A drone's motor controller needs a housing that also cools it in the propeller's wash. From the centre of its open rim, x along the arm, it closes on a 56 × 114 mm lid with M2.5 screws at (±23.5, 13) and M4 mounting screws at (±21, ±50.5). The power board's upper face lies 7.6 mm in, on M2.5 screws at (11.5, −49.4), (−1, 11.5), (12, 11.5), (−20.3, −31.75), (−20.3, −6.75) and (0, 49.4). Its 24 transistors, 5 × 6 × 0.9 mm, lie under a 1 mm pad of 23 × 48.5 mm and 6 W/m K, centred at (2.6, −20.5), and lose 7 W each for 3 s. Eight capacitors 12.5 mm tall stand round (0, 32.3) under a 3 mm pad, and a lamp lens, bedded in sealant, is held to the +x wall by M2.5 screws at y = ±13.8, 15.5 mm above the rim; its two 4 mm stems pass through the wall at y = ±6, 3.5 mm above the rim. Blades pass 55 mm above the rim. It must withstand IPX6 jets; 20,000 a year.

Walls, fins and screw bosses in one piece suit die-casting in A380; only the rim, thermal face, board seats and holes are machined afterwards. The walls are 3 mm thick with 1.5° of draft outside.

The thermal face lies 9.3 mm above the rim: board at 7.6, transistor 0.9 and a pad squeezed from 1 to 0.8 mm. Heat crosses the pad with a rise of 7 × 0.0008 / (6 × 30×10⁻⁶) = 31 K. The metal above is 4.2 mm thick and spreads it to the fins.

Thirteen fins, mostly 1.4 mm thick at the tip, stand 8.6 mm apart and reach 28 mm above the rim. The grooves are deep over the transistors. Over the capacitors they are shallow, because the roof inside rises to 22.4 mm there. That leaves 2.3 mm above the capacitors, so their 3 mm pad is squeezed and steadies them.

The model, in build123d:

```python
"""Controller case."""

import math
from functools import cache
from build123d import *

CAST_DRAFT = 1.5
CAST_STOCK = 0.5
BOARD_THREAD = (5.2, 6)
LID_THREAD = (7, 8)
CASE_THREAD = (8.5, 9.8)
ESC_W = 56
ESC_L = 114
ESC_CORNER = 2.5
CASE_WALL, CASE_H, ROOF_Z = 3, 13.5, 11
FIN_PITCH, FIN_T, FIN_H, FIN_MID_H, FIN_SHOULDER, FINS_A_SIDE, BAY_FIN, THICK_FIN = 8.6, 1.4, 28, 25, 20.5, 6, 2, -2
FIN_XS = (9.5, 12, 21.5)  # where the low middle ends, and the high rows begin and end
FIN_ROOT_R, BAY_SCALLOP_R, END_PANEL = 1, 3.2, (14, 25.5, 4)  # the end panel's half width at its back and its mouth, and its blend
ESC_SCREW, LID_SCREW, CORNER_BOSS_R, LID_BOSS_R = (21, 50.5), (23.5, 13), 4.5, 3.5
POWER_Z = 6
POWER_T = 1.6
POWER_TOP = POWER_Z + POWER_T
STACK_SCREWS = [(11.5, -49.4), (-1, 11.5), (12, 11.5)]
SIDE_BOARD_SCREWS = [(-20.3, -31.75), (-20.3, -6.75)]
BAY_SCREW = (0, 49.4)
FET_SIZE = (5, 6, 0.9)
PAD_GAP = 0.8
THERMAL_PAD = (2.6, -20.5, 23, 48.5)
LENS_SCREW = (13.8, 15.5)
LENS_STEM = (6, 3.5)
LENS_STEM_D = 4
LENS_FLANGE = (38, 1, 18.5)
HIGH = (Align.CENTER, Align.CENTER, Align.MAX)
BOTH = (1, -1)


def tan(degrees):
    return math.tan(math.radians(degrees))


def outline(points, plane=Plane.XY, radius=0):
    """A closed sketch through points; a third number, or radius, rounds a corner."""
    if sum(a[0] * b[1] - a[1] * b[0] for a, b in zip(points, points[1:] + points[:1])) < 0:
        points = points[::-1]
    corners, ends, edges = [Vector(*p[:2]) for p in points], [], []
    for k, (p, corner) in enumerate(zip(points, corners)):
        r = p[2] if len(p) > 2 else radius
        back, on = (corners[k - 1] - corner).normalized(), (corners[(k + 1) % len(points)] - corner).normalized()
        half = math.radians(back.get_angle(on)) / 2
        ends.append((corner + back * (r / math.tan(half)), corner + (back + on).normalized() * (r / math.sin(half) - r) if r else None, corner + on * (r / math.tan(half))))
    for (start, middle, end), following in zip(ends, ends[1:] + ends[:1]):
        if middle is not None:
            edges.append(Edge.make_three_point_arc(start, middle, end))
        edges.append(Edge.make_line(end, following[0]))
    return plane * Face(Wire(edges))


def mirrored(points):
    """Half an outline and its mirror image about the second axis."""
    return [*points, *((-p[0], *p[1:]) for p in reversed(points))]


def turned(points):
    """A solid of revolution about Z from radius and height."""
    with BuildPart() as part:
        revolve(outline(points, Plane.XZ), Axis.Z)
    return part.part


def pin(d, length, draft):
    """A drafted cylinder from z = 0, up or down, that narrows away from its root."""
    return turned([(0, 0), (d / 2, 0), (d / 2 - abs(length) * tan(draft), length), (0, length)])


def blind(d, depth, drill, angle=140):
    """A hole down from z = 0, to the drill's point; threads stand at their major diameter for depth[0] of depth[1]."""
    thread, full = depth
    step = [(d / 2, -thread), (drill / 2, -thread)] if d > drill else []
    return turned([(0, 0), (d / 2, 0), *step, (drill / 2, -full), (0, -full - drill / 2 / tan(angle / 2))])


ESC_SCREWS = [(x * ESC_SCREW[0], y * ESC_SCREW[1]) for x in BOTH for y in BOTH]


def rib(x0, y0, x1, y1, depth, radius=1):
    """A drafted block that hangs from z = 0."""
    with BuildPart() as block:
        extrude(outline([(x0, y0), (x1, y0), (x1, y1), (x0, y1)], radius=radius), -depth, taper=CAST_DRAFT)
    return block.part


def along_y(points, width):
    return Solid.extrude(outline(points, Plane.XZ.offset(width / 2)), (0, width, 0))


LID_SCREWS = [(side * LID_SCREW[0], LID_SCREW[1]) for side in BOTH]
BOARD_SCREWS = [*SIDE_BOARD_SCREWS, BAY_SCREW]
THERMAL_Z, BAY_TOP = POWER_TOP + FET_SIZE[2] + PAD_GAP, FIN_MID_H - 2.6


def room_corners(gap):
    """The right half of the room in the case, so much smaller all round."""
    x, y, corner, middle = ESC_W / 2 - CASE_WALL - gap, ESC_L / 2 - CASE_WALL - gap, CORNER_BOSS_R + gap, LID_BOSS_R + gap
    end = [(x, ESC_SCREW[1] - corner, 1), (ESC_SCREW[0] - corner, ESC_SCREW[1] - corner, corner), (ESC_SCREW[0] - corner, y, 1)]
    boss = [(x, -middle, 1), (LID_SCREW[0] - middle, -middle, middle - 0.5), (LID_SCREW[0] - middle, middle, middle - 0.5), (x, middle, 1)]
    return [*((a, -b, r) for a, b, r in reversed(end)), *((a, LID_SCREW[1] + b, r) for a, b, r in boss), *end]


def esc_room(gap=0):
    return outline(mirrored(room_corners(gap)))


def fin_side(k):
    """Half the thickness of fin k at its tip."""
    return FIN_T / 2 + 0.6 * (k == THICK_FIN)


def groove(k, x0, x1):
    """The gap between fin k and the next; over the capacitors' bay it is a shallow scallop."""
    floor, radius = (FIN_MID_H, BAY_SCALLOP_R) if k >= BAY_FIN else (CASE_H, FIN_ROOT_R)
    y0, y1, top = k * FIN_PITCH + fin_side(k), (k + 1) * FIN_PITCH - fin_side(k + 1), FIN_H + 1
    rise = (top - floor) * tan(CAST_DRAFT)
    return Solid.extrude(outline([(y0 + rise, floor, radius), (y1 - rise, floor, radius), (y1, top), (y0, top)], Plane.YZ.offset(x0)), (x1 - x0, 0, 0))


@cache
def case_outside():
    half, end = ESC_W / 2, FINS_A_SIDE * FIN_PITCH + FIN_T / 2
    with BuildPart() as case:
        with BuildSketch(Plane.XY.offset(-CAST_STOCK)):
            RectangleRounded(ESC_W, ESC_L, ESC_CORNER)
        extrude(amount=FIN_H + CAST_STOCK + 1, taper=CAST_DRAFT)
        ridges = mirrored([(FIN_XS[0], FIN_MID_H), (FIN_XS[1], FIN_H), (FIN_XS[2], FIN_H), (half + 1, FIN_SHOULDER - 2), (half + 1, -1)])
        add(along_y(ridges, ESC_L + 2), mode=Mode.INTERSECT)
        extrude(outline(mirrored([(end, FIN_H + 0.1), (ESC_L / 2 + 1, CASE_H - 4.5), (ESC_L / 2 + 1, -1)]), Plane.YZ), ESC_W, both=True, mode=Mode.INTERSECT)
        # Pads between the fins take the threads of the boards' and the lens's screws
        bosses = [*STACK_SCREWS, *SIDE_BOARD_SCREWS]
        pads = [turned([(0, 0), (6, 0), (4.5, CASE_H + 2), (0, CASE_H + 2)]).moved(Pos(x, (y // FIN_PITCH + 0.5) * FIN_PITCH)) for x, y in bosses]
        lamp = along_y([(half - 11.5, 0), (half + 2, 0), (half + 2, LENS_FLANGE[2] + 0.5), (half - 10.5, LENS_FLANGE[2] + 0.5)], 4 * FIN_PITCH)
        for k in range(-FINS_A_SIDE, FINS_A_SIDE):
            gap = groove(k, -ESC_W, ESC_W)
            stays = [pad for pad, (x, y) in zip(pads, bosses) if y // FIN_PITCH == k] + [lamp] * (k in (1, -2))
            add(gap.cut(*stays) if stays else gap, mode=Mode.SUBTRACT)
        panel = outline(mirrored([(END_PANEL[0], -end - 0.4, END_PANEL[2]), (END_PANEL[1], -ESC_L / 2 - 2)]), Plane.XY.offset(CASE_H))
        extrude(panel, FIN_H - CASE_H, taper=-CAST_DRAFT, mode=Mode.SUBTRACT)
        label = outline(mirrored([(FIN_XS[0] - 0.8, BAY_FIN * FIN_PITCH + 0.8), (FIN_XS[0] - 0.8, end - 1)]), Plane.XY.offset(FIN_MID_H), 1)
        extrude(label, -0.3, mode=Mode.SUBTRACT)
    return case.part


@cache
def case_hollow():
    """The room for the boards and the bay for the capacitors, as cast."""
    y0, y1, top, half = BAY_FIN * FIN_PITCH + 1.2, FINS_A_SIDE * FIN_PITCH, BAY_TOP, ESC_W / 2
    with BuildPart() as bay:
        extrude(outline([(-ESC_L, -1), (ESC_L, -1), (ESC_L, ROOF_Z), (y1 + 1.5, ROOF_Z), (y1 - 0.3, top, 1.5), (y0 + 0.4, top, 1.5), (y0, ROOF_Z, 1.5), (-ESC_L, ROOF_Z)], Plane.YZ), ESC_W, both=True)
        add(along_y(mirrored([(FIN_XS[2] + 0.5, top + 0.5), (half, FIN_SHOULDER - 4.5), (half, -2)]), ESC_L), mode=Mode.INTERSECT)
    with BuildPart() as hollow:
        loft([Pos(0, 0, -CAST_STOCK) * esc_room(), Pos(0, 0, FIN_MID_H) * esc_room(FIN_MID_H * tan(2))], ruled=True)
        add(bay.part, mode=Mode.INTERSECT)
        with BuildSketch(Plane.XY.offset(ROOF_Z)):
            with Locations(THERMAL_PAD[:2]):
                RectangleRounded(THERMAL_PAD[2] + 1, THERMAL_PAD[3] + 1, 3.5)
        extrude(amount=THERMAL_Z - CAST_STOCK - ROOF_Z, taper=15, mode=Mode.SUBTRACT)
        for x, y, root in [*((x, y, ROOF_Z) for x, y in [*STACK_SCREWS, *SIDE_BOARD_SCREWS]), (*BAY_SCREW, top)]:
            with Locations((x, y, root)):
                add(pin(5.8 + 2 * (root - POWER_TOP) * tan(3), POWER_TOP - CAST_STOCK - root, 3), mode=Mode.SUBTRACT)
        add(Pos(0, 0, top) * rib(BAY_SCREW[0] - 2.2, BAY_SCREW[1], BAY_SCREW[0] + 2.2, ESC_L / 2, top - POWER_TOP - 1), mode=Mode.SUBTRACT)
    return hollow.part


LENS_PLACE = Location(Plane((ESC_W / 2 - CAST_STOCK * tan(CAST_DRAFT), 0, 0), x_dir=(0, 1, 0), z_dir=(1, 0, tan(CAST_DRAFT))))


@cache
def case_casting():
    with BuildPart() as case:
        add(case_outside())
        add(case_hollow(), mode=Mode.SUBTRACT)
        for x, y in ESC_SCREWS:  # cored leads of the threads, deeper beside the bay
            add(Pos(x, y, -CAST_STOCK) * pin(3, CASE_THREAD[1] + 4.5 * (y > 0), 1.2), mode=Mode.SUBTRACT)
    return case.part


up = Rot(180, 0, 0)
with BuildPart() as case:
    add(case_casting())
    split(bisect_by=Plane.XY)
    with BuildSketch(Plane.XY.offset(THERMAL_Z)):
        with Locations(THERMAL_PAD[:2]):
            RectangleRounded(THERMAL_PAD[2] + 1, THERMAL_PAD[3] + 1, 3.2)
    extrude(amount=-1, mode=Mode.SUBTRACT)
    with Locations(*((x, y, POWER_TOP) for x, y in [*STACK_SCREWS, *BOARD_SCREWS])):
        Cylinder(3.1, 1, align=HIGH, mode=Mode.SUBTRACT)
        add(up * blind(2.5, BOARD_THREAD, 2.05), mode=Mode.SUBTRACT)
    with Locations(*ESC_SCREWS):
        add(up * blind(4, CASE_THREAD, 3.3), mode=Mode.SUBTRACT)
    with Locations(*LID_SCREWS):
        add(up * blind(2.5, LID_THREAD, 2.05), mode=Mode.SUBTRACT)
    for side in BOTH:
        add(LENS_PLACE * Pos(side * LENS_SCREW[0], LENS_SCREW[1]) * blind(2.5, LID_THREAD, 2.05, 118), mode=Mode.SUBTRACT)
        add(LENS_PLACE * Pos(side * LENS_STEM[0], LENS_STEM[1], 1) * pin(LENS_STEM_D + 0.1, -CASE_WALL - 2, 0), mode=Mode.SUBTRACT)

result = case.part
```
